Over the left wheel's gear case in a robot vacuum goes a cover that holds down its pivot and takes its spring. Sizes in mm: x rearward from the pivot, y outward from the robot's centreline, z above the floor.

The gear case swings down 6° on a 3 mm pin at z 19.5. The pin lies in half-round seats in the chassis, at y 72 to 74 and 101.6 to 103.6. Chassis bosses for 2.9 mm thread-forming screws end at z 19.5, at (84, 96) and (2, 108.5). The motor, 24.4 across, sticks out forward from the case. The wheel runs outside y 101, its axle at x 45.

The spring is at (44, 92): 8 outside, 7 inside, seated on the case at z 44.6, and 11 long when closed with 3.2 N. The case's stop peg tops out at z 49 and can push up with 56 N. That happens when someone leans on the outer shell, whose underside is at z 62.4. The bin's housing reaches y 71; its flange, with its underside at z 58, reaches y 87.5.

Yearly need: 100,000.

The cover works as a bridge between the leaning hand and the wheel. I mould it in ABS as a hood with 2 mm walls and a 2.2 mm roof, its underside at z 55.6 where the closed spring ends.

A 6 mm peg hangs from the roof to z 49. It guides the spring inside and is the upper stop. Almost above it, 4.4 mm further out, a post rises to z 62. When the shell gives 0.4 mm it lands on this post, and the push runs nearly straight down into the stop instead of bending the roof. The peg is cored from above to avoid a sink mark.

The hood is open forward for the motor and outward for the wheel; only a short leg remains outside, to hold the pin's outer end. Half-round notches in the lower edge close the pin's seats. Two feet take the screws. The edges of the openings lean 3°, so the mould's halves can shut along them without rubbing.

The model, in build123d:

```python
"""Left wheel cover. Here x counts from the robot's centre, so the pivot is at x -30. Built as the right cover, then mirrored: outward is -y in the result."""

import math
from build123d import *

WALL = 2
THIN = 1.6
DRAFT = 1
FINE = 0.7
SHUT_OFF = 3
CLEAR = 3.2
CORNER_R = THIN / 2
BODY_R = 145
TOP = 67
CROWN_R = 1820
AXLE_X = 15
TRACK = 220
TYRE_D = 60
TYRE_W = 16
AXLE_Z = TYRE_D / 2
CASE_Y = TRACK / 2 - TYRE_W / 2 - 1
SPLIT = 9
PIVOT = (-45, -10.5)
PIVOT_D = 3
SPRING_X = -1
BUMP_STOP = 19
HOOD_X, HOOD_Y, HOOD_ROOF, HOOD_TOP, HOOD_FEET, LEG_X = (-36, 49.5), (72, 103.6), 55.6, 57.8, [(54, 96), (-28, 108.5)], -21
HOOD_POST, HOOD_POST_TOP = (AXLE_X + SPRING_X, 96.4), 62
PIVOT_X, PIVOT_Z = AXLE_X + PIVOT[0], AXLE_Z + PIVOT[1]


def tan(degrees):
    return math.tan(math.radians(degrees))


def crown(r):
    """Height of the domed top at a radius."""
    return TOP - CROWN_R + math.sqrt(CROWN_R**2 - r**2)


def rectangle(x0, x1, y0, y1, r=0):
    with BuildSketch() as outline:
        with Locations(((x0 + x1) / 2, (y0 + y1) / 2)):
            RectangleRounded(abs(x1 - x0), abs(y1 - y0), r) if r else Rectangle(abs(x1 - x0), abs(y1 - y0))
    return outline.sketch


def disc(d, at=(0, 0)):
    with BuildSketch() as outline:
        with Locations(at):
            Circle(d / 2)
    return outline.sketch


def slot(start, end, d):
    with BuildSketch() as outline:
        SlotCenterPoint(((start[0] + end[0]) / 2, (start[1] + end[1]) / 2), end, d)
    return outline.sketch


def polygon(*corners, domed=False):
    """A third number rounds a corner. domed: the last side follows the crown of the top, back to the axis."""
    points = [corner[:2] for corner in corners]
    with BuildSketch() as outline:
        with BuildLine():
            Polyline(*points, close=not domed)
            if domed:
                half = points[-1][0] / 2
                ThreePointArc(points[-1], (half, points[0][1] - TOP + crown(half)), points[0])
        make_face()
        for x, y, radius in (corner for corner in corners if len(corner) > 2):
            fillet(outline.vertices().sort_by_distance((x, y, 0))[0], radius)
    return outline.sketch


def pad(outline, z0, z1, draft=DRAFT, mode=Mode.ADD, r=0):
    """Extrudes the outline from z0 up or down to z1; it narrows on the way by the draft, and r rounds its far edges."""
    base = Plane((0, 0, z0), z_dir=(0, 0, z1 - z0))
    blocks = extrude(Pos(0, 0, z0) * outline, abs(z1 - z0), dir=base.z_dir, mode=Mode.PRIVATE).solids()
    blocks = [block.draft(block.faces().sort_by(Axis.Z)[1:-1], base, draft) if draft else block for block in blocks]
    add([block.fillet(r, block.faces().sort_by(Axis(base.origin, base.z_dir))[-1].edges()) if r else block for block in blocks], mode=mode)


def pocket(outline, z0, z1, draft=DRAFT, r=0):
    pad(outline, z0, z1, draft, Mode.SUBTRACT, r)


def posts(places, d, z0, z1, draft=FINE, mode=Mode.ADD):
    """Round posts from z0 up or down to z1, where they are d across."""
    with Locations(*places):
        pad(disc(d + 2 * abs(z1 - z0) * tan(draft)), z0, z1, draft, mode)


def holes(places, d, z0, z1, draft=0):
    posts(places, d, z0, z1, draft, Mode.SUBTRACT)


def sideways(section, y0, y1, mode=Mode.ADD):
    """Extrudes a section of x and z along y."""
    add(extrude(Plane.XZ.offset(-y0) * section, y1 - y0, dir=(0, 1, 0), mode=Mode.PRIVATE), mode=mode)


def hood_openings(grow=0):
    """The wheel cover is open toward the motor, and toward the wheel; these edges lean, as the halves of its mould shut along them."""
    for opening in (rectangle(HOOD_X[0] - 10, HOOD_X[0] - 0.1 + grow, 0, BODY_R), rectangle(LEG_X - grow, HOOD_X[1] + 3, CASE_Y - 0.2 - grow, BODY_R)):
        pocket(opening, PIVOT_Z - 1, TOP, -SHUT_OFF)


def make_right_wheel_cover():
    (x0, x1), (y0, y1), peg = HOOD_X, HOOD_Y, [(AXLE_X + SPRING_X, CASE_Y - SPLIT)]
    with BuildPart() as hood:
        pad(polygon((x0 - 3, y0), (x1, y0, 4), (x1, y1), (x0 - 3, y1)), PIVOT_Z, HOOD_TOP, FINE)
        for (x, y), root in zip(HOOD_FEET, ((x1 - 1, HOOD_FEET[0][1]), (HOOD_FEET[1][0], y1 - 1))):
            pad(slot((x, y), root, 8), PIVOT_Z, PIVOT_Z + WALL, 0)
        pocket(polygon((x0 - 6, y0 + WALL), (x1 - WALL, y0 + WALL, 2), (x1 - WALL, y1 - WALL), (x0 - 6, y1 - WALL)), PIVOT_Z, HOOD_ROOF, FINE, CORNER_R)
        hood_openings()
        posts(peg, 6, HOOD_ROOF + 1, AXLE_Z + BUMP_STOP, DRAFT)  # guides the spring, and is the upper stop
        posts([HOOD_POST], 3.4, HOOD_TOP - 1, HOOD_POST_TOP, DRAFT)  # takes a heavy push on the shell
        holes(peg, 2.8, TOP, AXLE_Z + BUMP_STOP + WALL, DRAFT)
        holes(HOOD_FEET, CLEAR, PIVOT_Z, PIVOT_Z + WALL)
        sideways(disc(PIVOT_D + 0.2, (PIVOT_X, PIVOT_Z)), y0 - 1, y1 + 0.5, Mode.SUBTRACT)
    return hood.part


make = make_right_wheel_cover
plane = Plane.XZ

with BuildPart() as twin:
    add(make())
    mirror(about=plane, mode=Mode.REPLACE)

result = twin.part
```
